The charging socket in the robot's rear panel needs a closure that keeps grit and pool water out and can't get lost. The owner opens it with wet fingers before every charge.

Take the socket's axis and the panel's recessed field as datum. The panel has a 16.2 mm hole there. The socket's mouth lies 2.8 mm inside the field; its bore narrows from 15.0 mm to 14.8 at the floor, 11.9 mm deeper. It is smooth but for a key for the charger's plug, at the bottom of the bore's round: 2 mm wide, it stands 1.9 mm in from the wall over the last 4.5 mm before the floor. Two 3 mm pins stand in it, 8 mm apart, and end 8.2 mm inside the field. There is a 4 mm anchoring hole 49 mm to the left at the same height, through a wall 2.7 mm thick whose face is level with the field. Between hole and socket, the field's rim stands 1.2 mm proud. Sun and chlorine all season; 40,000 a year.

A closure that stays on the robot and stretches into a bore suggests one soft piece, so strap, plug and anchor are moulded together in TPE.

The plug is a hollow sleeve, 15 mm across at its root. A bead of 15.4 mm near its tip squeezes into the bore by about 0.2 mm all round, and the thin wall lets it give. The 12.6 mm hollow also clears the pins, which measure 11 mm over both. The plug ends 8.3 mm inside the field, 1.9 mm short of the key.

The anchor is a 4 mm stud with a 4.9 mm bead that pops through the panel and stays there. The strap is 73 x 22 mm and about 2 mm thick. It lies on the rim, so its free end stands 1.2 mm off the recessed field and a fingernail gets under it. Three ribs, 0.7 mm high, give wet fingers a grip. The mould parts on the strap's inner face, and both beads strip off because the material is soft. The core must leave the hollow first, so that the plug's wall can give inward.

CAD program (FreeCAD, mm):

```python
"""Port cap. The strap with the plug that closes the charging port.

Drawn in its place on the robot: x to the robot's right, y forward, z up. The socket's axis
runs along y at x = -34, z = 161, and the panel's recessed field lies at y = -46.
"""

import math
import FreeCAD as App
import Part
from FreeCAD import Vector

SKIN = 3
UP = Vector(0, 0, 1)
AHEAD = Vector(0, 1, 0)
SHOULDER_FOOT = 87
SHOULDER_HALF = 95.3
SHOULDER_LEAN = 1.7
PANEL_FACE = -47.2
STRAP_Z = 161
STRAP_W = 22
STRAP_ENDS = (-88.5, -15.5)
PORT_X = -34
ANCHOR_X = -83


def slope(degrees):
    return math.tan(math.radians(degrees))


def oblong(y, at, w, h, r):
    """A rectangle in (x, z) at y with corners of radius r."""
    a, b = w / 2, h / 2
    c = r * (1 - math.sqrt(0.5))

    def p(u, v):
        return Vector(at[0] + u, y, at[1] + v)

    outline = [
        Part.LineSegment(p(r - a, -b), p(a - r, -b)),
        Part.Arc(p(a - r, -b), p(a - c, c - b), p(a, r - b)),
        Part.LineSegment(p(a, r - b), p(a, b - r)),
        Part.Arc(p(a, b - r), p(a - c, b - c), p(a - r, b)),
        Part.LineSegment(p(a - r, b), p(r - a, b)),
        Part.Arc(p(r - a, b), p(c - a, b - c), p(-a, b - r)),
        Part.LineSegment(p(-a, b - r), p(-a, r - b)),
        Part.Arc(p(-a, r - b), p(c - a, c - b), p(r - a, -b)),
    ]
    return Part.Wire([curve.toShape() for curve in outline])


def figure(points):
    """A polygon through the points."""
    return Part.Face(Part.makePolygon(points + [points[0]]))


def pad(y, at, w, h, length, r, draft):
    """A rib, w x h at y, that narrows to the rear."""
    less = length * slope(draft)
    return Part.makeLoft([oblong(y, at, w, h, r), oblong(y - length, at, w - 2 * less, h - 2 * less, r - less)], True, True)


def prism(z, points, length):
    return figure([Vector(x, y, z) for x, y in points]).extrude(UP * length)


def turned(points, at):
    """The solid of a half section, given as (radius, height), that stands forward from at."""
    return figure([at + Vector(r, h, 0) for r, h in points]).revolve(at, AHEAD, 360)


def shoulder_half(z):
    return SHOULDER_HALF - (z - SHOULDER_FOOT) * slope(SHOULDER_LEAN)


def panel_lean(x):
    """The y of the panel's face at x, at the height of the strap."""
    edge = shoulder_half(STRAP_Z) - SKIN - 0.3 - abs(x)
    return -44.4 - (edge - 1.6) * 1.8 / 5.9 if edge < 7.5 else max(-46.2 - (edge - 7.5) / 6.5, PANEL_FACE)


left, right = STRAP_ENDS
stations = (left, -82.5, -77.5)
inner = [(x, panel_lean(x) - 0.05) for x in stations] + [(-75, PANEL_FACE - 0.05), (right, PANEL_FACE - 0.05)]
outer = [(right, PANEL_FACE - 2), (-77.5, PANEL_FACE - 2), (left, panel_lean(left) - 2.6)]
cap = prism(STRAP_Z - STRAP_W / 2, inner + outer, STRAP_W)
cap = cap.common(pad(-40, ((left + right) / 2, STRAP_Z), right - left - 0.1, STRAP_W - 0.1, 12, 3, 1.5))
ribs = [pad(PANEL_FACE - 1.8, (right - 4.8 - 4.2 * k, STRAP_Z), 2.8, 17, 0.9, 1.3, 20) for k in range(3)]
# hollow plug and anchor stud
plug = turned([(6.3, -1), (7.5, -1), (7.3, 6), (7.7, 7), (7.7, 8), (7.2, 9.5), (6.4, 9.5)], Vector(PORT_X, PANEL_FACE, STRAP_Z))
stud = turned([(0, 0), (2, 0), (2, 4.7), (2.45, 4.9), (1.5, 7), (0, 7)], Vector(ANCHOR_X, PANEL_FACE, STRAP_Z))

result = cap.multiFuse(ribs + [plug, stud]).removeSplitter()
Part.show(result)
```
